A track frame is made of two 3 mm steel plates with 36 mm between their inner faces. It hangs on the hull by M12 bolts that pass through both plates, in 13.5 mm holes, and pull up to 20 kN when tightened. Something must keep the plates apart round each bolt.

The tightest place decides the size. From the bolt's axis, a swing arm pivots 31 mm ahead and 9.5 mm below, and its plate sweeps a radius of 20.5 mm round that pivot. Mud and water get in between the plates. There are six bolts on a vehicle, so we need 360 a year.

The arm's pivot is 32.4 mm from the bolt, and its sweep leaves 11.9 mm of radius. An outer diameter of 20 mm keeps 1.9 mm clear of the moving arm.

The bore is 13.5 mm, like the holes in the plates, so the bolt has room to find its thread. The ring that remains must stand the bolt's pull. With 0.3 mm taken off the edges, each end bears on about 140 mm2, and 20 kN gives 143 MPa. Mild steel S235 carries that.

Length is the one size that matters, since it sets the gap for everything between the plates. I therefore turn the sleeve from bar, faced to 36 mm at both ends, instead of sawing tube. Being mild steel, it can be welded to one plate, so that it stays in place while the frame is stacked.

The part in FreeCAD (millimetres):

```python
"""Frame spacer."""

import FreeCAD as App
import Part
from FreeCAD import Vector

frame_gap = 36
spacer_d = 20
spacer_bore = 13.5


def turned(profile):
    """A body of revolution about z through (diameter, z) corners."""
    points = [Vector(d / 2, 0, z) for d, z in profile]
    face = Part.Face(Part.makePolygon(points + points[:1]))
    return face.revolve(Vector(0, 0, 0), Vector(0, 0, 1), 360)


def sleeve(bore, outer, length, edge=0.3, start=0):
    """A plain ring with its edges broken."""
    end = start + length
    return turned([(bore, start + edge), (bore + 2 * edge, start), (outer - 2 * edge, start), (outer, start + edge),
                   (outer, end - edge), (outer - 2 * edge, end), (bore + 2 * edge, end), (bore, end - edge)])


result = sleeve(spacer_bore, spacer_d, frame_gap, start=-frame_gap / 2)
Part.show(result)
```
